- Connects the side of a vacuum pump's base to the customer's KF40 backing line.
- Distances run outward from a flat on the base, heights from the port axis.
- Base: a 46 mm bore, 10.5 deep, then a 40 mm passage. Four M4 threads lie on a 63 mm circle at 45° to the vertical. The flat is 84 wide.
- Overhead: the base's rim, from 39 up, reaches as far as 38 out. From it hangs an M8 screw head, whose lower face is 31 up, between 23 and 36 out. The port must slide in past it.
- Outer end: KF40 to ISO 2861, with room for its clamp beyond the rim.
- Gas: chlorine, fluorides, argon and nitrogen at up to 2 mbar, with air pressure outside.
- 1,500 a year, removable for cleaning.

This is a round part with two sealing ends that sees corrosive gas, so it is turned from 304 hollow bar and then drilled.

The inner end is a 45.9 mm spigot with a 2.5 mm O-ring in a groove of 42.2 mm floor diameter. In the 46 mm bore that leaves 1.9 mm, a squeeze of 24% that does not depend on how hard the screws are pulled.

The mounting flange is 70 mm across and 8 mm thick, but cut to 59 mm between flats, top and bottom. Its upper edge is then 29.5 mm above the axis and passes 1.5 mm under the screw head. A full circle, at 35 mm, would strike it.

The heads of the M4 screws reach in to radius 28 mm, so they just pass the 55 mm KF flange when driven from outside.

The port stands 54 mm out from the flat. The sloped back of the KF flange starts 49.5 mm out, 11.5 mm beyond the rim, where a clamp can close. The bore is 38 mm up to the KF recess.

CAD program (build123d, mm):

```python
"""Exhaust port. Z = 0 is the flat on the base and Z runs outward, so UP here means outward; the vertical lies along X."""

from math import cos, dist, radians, sin, tan
from build123d import *

UP = (0, 0, 1)
UNDER = (Align.CENTER, Align.CENTER, Align.MAX)


def polar(r, angle, z=0):
    return (round(r * cos(radians(angle)), 12), round(r * sin(radians(angle)), 12), z)


def circle_of(n, r, z, start=0):
    return [polar(r, start + 360 * k / n, z) for k in range(n)]


def section(*corners, edge=0.4, datum=0):
    """Half section (r, z), anticlockwise. Square outside corners are broken by edge, or by a corner's third number."""
    points = []
    for a, b, c in zip(corners[-1:] + corners[:-1], corners, corners[1:] + corners[:1]):
        ways = [((p[0] - b[0]) / dist(p[:2], b[:2]), (p[1] - b[1]) / dist(p[:2], b[:2])) for p in (a, c)]
        square = b[0] > 0 and ways[0][1] * ways[1][0] - ways[0][0] * ways[1][1] > 0.99
        size = b[2] if len(b) > 2 else edge * square
        points += [(round(b[0] + size * u, 3), round(b[1] + size * v - datum, 3)) for u, v in ways[:2 if size else 1]]
    return points


def holes(places, along, d, depth, **more):
    return {"holes": places, "along": along, "d": d, "depth": depth, **more}


EXHAUST_L = 54
EXHAUST_SCREWS = circle_of(4, 31.5, 0, 45)


def kf_end(outer, recess, tube, bore, z):
    """The clamp flange of ISO 2861, from its neck round to its bore."""
    return (tube, z - 3 - (outer - tube) * tan(radians(15))), (outer, z - 3), (outer, z, 0.2), (recess, z, 0.2), (recess, z - 2.5), (bore, z - 2.5, 0.2)


EXHAUST_T, EXHAUST_FLATS = 8, 59  # the flats pass under a casing screw's head
EXHAUST = section((19, -10), (22.95, -10), (22.95, -7, 0), (21.1, -7), (21.1, -3.6), (22.95, -3.6, 0), (22.95, 0), (35, 0), (35, EXHAUST_T), (22, EXHAUST_T),
                  *kf_end(27.5, 20.6, 22, 19, EXHAUST_L))  # KF40
EXHAUST_HOLES = [holes(EXHAUST_SCREWS, UP, 4.5, EXHAUST_T + 1)]


def revolved(points, mode=Mode.ADD):
    with BuildSketch(Plane.XZ) as sketch:
        Polygon(*points, align=None)
    revolve(sketch.sketch, Axis.Z, mode=mode)


def drill(*patterns):
    for h in patterns:
        r, depth = h["d"] / 2, h["depth"]
        steps = [h["counterbore"]] if "counterbore" in h else []
        steps += [(h["tap"], h["tap_depth"])] if "tap" in h else []
        with BuildPart(mode=Mode.PRIVATE) as cutter:
            revolved([(0, -depth - (r / tan(radians(h.get("angle", 140) / 2)) if r < 13 else 0)), (r, -depth), (r, 0), (0, 0)])
            for d, length in steps:
                Cylinder(d / 2, length, align=UNDER)
            if "countersink" in h:
                Cone(0, h["countersink"] / 2, h["countersink"] / 2, align=UNDER)
        with Locations(*[Plane(p, z_dir=-Vector(h["along"])) for p in h["holes"]]):
            add(cutter.part, mode=Mode.SUBTRACT)


with BuildPart() as port:
    revolved(EXHAUST)
    Box(EXHAUST_FLATS, 80, 3 * EXHAUST_L, mode=Mode.INTERSECT)
    drill(*EXHAUST_HOLES)

result = port.part
```
